- Drives the reducer that bends a robot's wrist.
- Belt: HTD, 3 mm pitch, 6 mm wide, from a 24-tooth motor pulley 108 mm away. The ratio is 4 : 3, slowing down.
- The motor pulley has one flange, on the side toward the arm's centre.
- Reducer shaft: Ø8 with a 3 mm key, ending 32 mm from the reducer's mounting face. The reducer's back stands 14 mm from that face, the belt's middle 21 mm, and the inside of a cover 34.5 mm.
- Peak torque 0.93 N m, at up to 4,000 rpm, reversing all the time.
- It must come off in service with only the cover removed.
- 800 a year, in a dry, closed room.

Four to three from 24 teeth gives 32. The pitch radius is 15.3 mm, so the belt pulls 0.93 / 0.0153 = 61 N. For that, 6061-T6 is ample, and it keeps the fast side of the reducer light. The blank is turned, the grooves milled and the keyway broached.

The toothed part is 8 mm wide for a 6 mm belt. One flange, Ø34, stands on the cover's side. The motor pulley's flange is on the other, so together they hold the belt, and it still slips on without taking a flange off.

Only 3 mm are free toward the reducer, so the hub points outward. It is Ø19 and 6 mm long, with an M3 set screw that can be reached once the cover is off. The pulley is 15 mm long and ends flush with the shaft, 2.5 mm under the cover. The key presses on the aluminium with about 15 MPa.

CAD program (CadQuery, mm):

```python
"""J5 reducer pulley. z = 0 is the hub's outer end, 32 mm from the reducer's mounting face, and z runs toward the reducer."""

import math
import cadquery as cq

# HTD 3M profile
PITCH, DROP, GROOVE, DEPTH, TIP_ROUND = 3, 0.38, 1.9, 1.3, 0.2
BACK, FACE, FLANGE, HUB, SET_SCREW = 1.2, 8, 1, 6, 3
TEETH, BORE, KEY = 32, 8, 3
SET_SCREW_LENGTH = 5
EDGE = 0.4

length = HUB + FLANGE + FACE
tip = TEETH * PITCH / math.tau - DROP
hub_diameter = BORE + 2 * SET_SCREW_LENGTH + 1  # a 30 mm bore would get a slimmer hub; this one gets 8 + 10 + 1 = 19


def keyway_top(bore, key):
    """DIN 6885: how far the hub's keyway reaches from the axis."""
    return bore / 2 + {3: 1.4, 4: 1.8, 5: 2.3, 6: 2.8}[key]


def pulley_shape():
    """Hub, flange and toothed rim along z from 0; the two pulleys of a belt have their flanges on opposite sides."""
    bore, hub = BORE / 2, hub_diameter / 2
    flange = math.ceil(tip + BACK + 0.5)
    return (
        cq.Workplane("XZ")
        .polyline([
            (bore + EDGE, 0),
            (hub - EDGE, 0),
            (hub, EDGE),
            (hub, HUB),
            (flange - EDGE, HUB),
            (flange, HUB + EDGE),
            (flange, HUB + FLANGE - EDGE),
            (flange - EDGE, HUB + FLANGE),
            (tip, HUB + FLANGE),
            (tip, length - EDGE),
            (tip - EDGE, length),
            (bore + EDGE, length),
            (bore, length - EDGE),
            (bore, EDGE),
        ])
        .close()
        .revolve(360, (0, 0, 0), (0, 1, 0))
    )


def groove_side():
    """One side of a groove along +x: the end of its round bottom, the end of its flank, and the middle and end of the tooth's rounded edge."""
    r, outer = GROOVE / 2, tip + 0.02
    hub = outer - TIP_ROUND
    flank_end = math.sqrt(hub**2 - (r + TIP_ROUND) ** 2)
    turn = (math.atan2(r + TIP_ROUND, flank_end) - math.pi / 2) / 2
    middle = (flank_end + TIP_ROUND * math.cos(turn), r + TIP_ROUND + TIP_ROUND * math.sin(turn))
    return (tip - DEPTH + r, r), (flank_end, r), middle, (flank_end * outer / hub, (r + TIP_ROUND) * outer / hub)


bottom, flank_end, middle, edge = groove_side()

groove = (
    cq.Workplane("XY", origin=(0, 0, HUB + FLANGE))
    .moveTo(*bottom)
    .lineTo(*flank_end)
    .threePointArc(middle, edge)
    .lineTo(tip + 1, edge[1])
    .lineTo(tip + 1, -edge[1])
    .lineTo(edge[0], -edge[1])
    .threePointArc((middle[0], -middle[1]), (flank_end[0], -flank_end[1]))
    .lineTo(bottom[0], -bottom[1])
    .threePointArc((tip - DEPTH, 0), bottom)
    .close()
    .extrude(FACE)
    .val()
)
grooves = cq.Workplane("XY").polarArray(0, 0, 360, TEETH).eachpoint(lambda loc: groove.moved(loc))

keyway = cq.Workplane("XY").box(keyway_top(BORE, KEY), KEY, length, centered=(False, True, False))

set_screw_hole = (
    cq.Workplane("XZ", origin=(0, 0, HUB / 2))
    .circle(SET_SCREW / 2)
    .extrude(-hub_diameter)
)

result = pulley_shape().cut(grooves).cut(keyway).cut(set_screw_hole)
```
